Between a pipette's setting sleeve and its spindle, this part passes on the turning, an estimated 30 N·mm, while the spindle slides 12.7 mm through it. With heights in mm from the top of the frame's deck, the deck is 1.5 thick with an 11.1 bore; a fork 1.4 thick, 9.5 wide inside, comes from the front with its top at −1.6 and must keep the part from moving up or down; number wheels turn below −4.3; the spindle is 7.5 round with flats 5.2 apart, and its shoulder may rise to −4.1 as an end stop. The sleeve stands on the deck, with fifty internal V teeth of 5.45 outer and 4.85 inner radius, 1.8 high, then a 9.3 bore up to 4.8, which narrows from there to 8.1 at 5.6, and lifts 1.8 to disengage. All of it is steamed at 121 °C, and 40,000 are needed each year.

The spindle slides in this part at every setting and the sleeve's teeth drop onto it, so I chose PEEK: it slides well without much grease and bears steam. Precision moulding forms the teeth and flats along one pull, and two slides form the groove.

The socket is only 3 mm long. Each millimetre more would need a millimetre more of flats on the spindle. At 30 N·mm, flats 5.4 mm wide see about 30/5.4 = 6 N at their edges, so 3 mm is enough.

Fifty V teeth match the sleeve's. They stand 1.6 mm above the deck, with the last 0.4 mm pointed to find the gaps, so a 1.8 mm lift frees them. A 9.2 mm pilot rises inside the sleeve to 5 mm, and still guides it by about 1 mm when lifted.

Below, an 11 mm journal runs in the deck. The fork sits in a groove 1.5 mm wide, which leaves 0.1 mm of end play.

CAD program (CadQuery, mm):

```python
"""Coupling. Heights count from the foot of the pipette's handle; the deck's top is at SLEEVE_Z, 79.5."""

import math
import cadquery as cq

GATE_SINK = 0.5
RUN, CLOSE = 0.16, 0.1  # running play of mouldings, and of the counter's precision mouldings
BAY_Z = 52.6
BAY_TOP = 78
DECK_T = 1.5
PLATE_T, COUNTER_H = 1.4, BAY_TOP - 0.1 - BAY_Z
SLEEVE_Z = BAY_TOP + DECK_T
LOCK_TEETH = 50
COUPLING_Z, COUPLING_R, GROOVE_R, SOCKET_H, PILOT_R, PILOT_H = 75.4, 5.5, 4.7, 3, 4.6, 5
CLUTCH_TIP, CLUTCH_ROOT, CLUTCH_H, CLUTCH_LEAD = 5.35, 4.75, 1.2, 0.4
HEAD_D, HEAD_FLATS = 7.5, 5.2


def polar(r, angle):
    return r * math.cos(math.radians(angle)), r * math.sin(math.radians(angle))


def turned(*points):
    """A solid revolved about Z from (radius, height) points."""
    return cq.Workplane("XZ").polyline(points).close().revolve(360, (0, 0, 0), (0, 1, 0))


def flatted(d, across, z, h):
    """A round with two flats."""
    section = cq.Workplane("XY", origin=(0, 0, z))
    return section.circle(d / 2).extrude(h).intersect(section.rect(d, across).extrude(h))


def serrated(count, tip, root):
    """The points of a ring of V teeth, with a tooth toward the front."""
    return [polar(root if k % 2 else tip, 270 + 180 * k / count) for k in range(2 * count)]


def pointed(tip, root, z, lead):
    """Ends that lead a mate into a ring of fifty V teeth."""
    depth = tip - root
    return (
        cq.Workplane("XY", origin=(0, 0, z))
        .polyline(serrated(LOCK_TEETH, tip, root)).close()
        .workplane(offset=lead)
        .polyline(serrated(LOCK_TEETH, tip - depth, root - depth)).close()
        .loft(ruled=True)
    )


def gate_flat(r, z, h):
    """A flat on a rim, so that the gate's vestige doesn't rub."""
    return cq.Workplane("XY", origin=(r - GATE_SINK, -r, z)).box(1, 2 * r, h, centered=False)


plate, top = BAY_Z + COUNTER_H, SLEEVE_Z + PILOT_H

body = turned(
    (0, COUPLING_Z),
    (COUPLING_R - 0.1, COUPLING_Z),
    (COUPLING_R - 0.1, plate - PLATE_T - CLOSE),
    (GROOVE_R, plate - PLATE_T - CLOSE),
    (GROOVE_R, plate),
    (COUPLING_R, plate),
    (COUPLING_R, SLEEVE_Z - 0.2),
    (PILOT_R, SLEEVE_Z - 0.2),
    (PILOT_R, top - 0.4),
    (PILOT_R - 0.2, top),
    (0, top),
)
clutch = (
    cq.Workplane("XY", origin=(0, 0, SLEEVE_Z - 0.2))
    .polyline(serrated(LOCK_TEETH, CLUTCH_TIP, CLUTCH_ROOT)).close()
    .extrude(CLUTCH_H + 0.2)
)
bore = turned((0, COUPLING_Z + SOCKET_H), (3.85, COUPLING_Z + SOCKET_H), (3.91, top), (0, top))

result = (
    body
    .union(clutch)
    .union(pointed(CLUTCH_TIP, CLUTCH_ROOT, SLEEVE_Z + CLUTCH_H, CLUTCH_LEAD))
    .cut(flatted(HEAD_D + RUN, HEAD_FLATS + CLOSE, COUPLING_Z, SOCKET_H))
    .cut(bore)
    .cut(gate_flat(COUPLING_R - 0.1, COUPLING_Z, 1.2))
)
```
